Cladding for one front corner of a steel-framed trolley dock, beside the opening. Measure x outward from the panel's face in the opening, y back from its front face, and z from the floor.

- Frame: a 45 mm square post from x 4 and y 53.5, covered on the opening side by a 2 mm wall; a side frame whose outer face is at x 84.
- Threads in the frame: M4 at y 76, z 63 and 470, in the opening; M6 at y 451, z 53, 470, 985 and 1,085, on the side.
- The next panel begins at y 472. The dock's top lies at z 1,117, its base plate at z 35.
- Tables bolt to the side frame at z 1,053, and accessories at z 931. Packings 25 mm high must reach it anywhere from y 110 back.
- It carries a start and a stop button for 22 mm holes, with contact blocks 30 mm wide reaching 52 mm behind the face.
- 80 a year, in a workshop.

Three faces have to be covered without an open edge at the corner, so one sheet wraps round the post. It is 2 mm DC01, laser-cut and folded twice at 12 mm inside radius. The faces measure 93 mm into the opening, 86 across the front and 470 along the side, by 1,084 high.

The bends leave 58 mm flat on the front, enough for the 30 mm contact blocks. The buttons sit at x 48, z 1,015 and 953, in 22.3 mm holes. Their blocks end 1.5 mm short of the post.

Two slots 26 mm high start at y 95 and run out through the rear edge, so the packings can sit anywhere along them. Clearance holes of 4.5 and 6.6 mm match the frame's threads. The deep return stands close to the side face, so the last fold needs a gooseneck punch.

CAD program (CadQuery, mm):

```python
"""Right front panel. x and y run from the dock's middle, z from the floor: the brief's x 0 lies at x 324, its y 0 at y -481."""

import cadquery as cq

CLEAR = {3: 3.4, 4: 4.5, 5: 5.5, 6: 6.6, 8: 9, 10: 11.5}
HEIGHT = 1125
DOCK_W, DOCK_D = 820, 962
OPENING = 648  # between the faces of the two front panels
TOP_T = 8
SKIN = 2
SKIN_Z = 33
SKIN_R = 12
SEAM_Y, SEAM_GAP, RETURN_Y = -10, 2, -388
SEAM_SCREW, SEAM_ROWS = 20, (53, 470, 985, 1085)
SLOT_W = 26
SLOT_ROWS = (1053, 931)
SIDE_SLOT = (-386, 407)
BUTTON_X, BUTTON_ROWS, BUTTON_HOLE = 372, (1015, 953), 22.3
POST_Y = (-405, 290)
HALF_W, HALF_D = DOCK_W / 2, DOCK_D / 2


def folded_skin():
    """The bent sheet: return, front and side, with square bends of inside radius SKIN_R."""
    left, right, front = OPENING / 2, HALF_W, -HALF_D
    end = SEAM_Y - SEAM_GAP / 2
    bend = SKIN_R + SKIN
    return (
        cq.Workplane("XY", origin=(0, 0, SKIN_Z))
        .moveTo(left, RETURN_Y)
        .lineTo(left, front + bend)
        .tangentArcPoint((left + bend, front), relative=False)
        .lineTo(right - bend, front)
        .tangentArcPoint((right, front + bend), relative=False)
        .lineTo(right, end)
        .lineTo(right - SKIN, end)
        .lineTo(right - SKIN, front + bend)
        .tangentArcPoint((right - bend, front + SKIN), relative=False)
        .lineTo(left + bend, front + SKIN)
        .tangentArcPoint((left + SKIN, front + bend), relative=False)
        .lineTo(left + SKIN, RETURN_Y)
        .close()
        .extrude(HEIGHT - TOP_T - SKIN_Z)
    )


def make_front_panel():
    side = cq.Workplane("YZ", origin=(HALF_W, 0, 0))
    start, end = SIDE_SLOT
    side_slots = (
        side.pushPoints([((start + end) / 2, z) for z in SLOT_ROWS])
        .slot2D(end - start, SLOT_W)
        .extrude(-SKIN)
    )
    side_seam_holes = (
        side.pushPoints([(SEAM_Y - SEAM_SCREW, z) for z in SEAM_ROWS])
        .circle(CLEAR[6] / 2)
        .extrude(-SKIN)
    )
    # Where the front panel's return is screwed, in a wall that looks to -x.
    return_holes = (
        cq.Workplane("YZ", origin=(OPENING / 2, 0, 0))
        .pushPoints([(POST_Y[0], z) for z in (SEAM_ROWS[0] + 10, SEAM_ROWS[1])])
        .circle(CLEAR[4] / 2)
        .extrude(SKIN)
    )
    button_holes = (
        cq.Workplane("XZ", origin=(0, -HALF_D, 0))
        .pushPoints([(BUTTON_X, z) for z in BUTTON_ROWS])
        .circle(BUTTON_HOLE / 2)
        .extrude(-SKIN)
    )
    return (
        folded_skin()
        .cut(side_slots)
        .cut(side_seam_holes)
        .cut(return_holes)
        .cut(button_holes)
    )


result = make_front_panel()
```
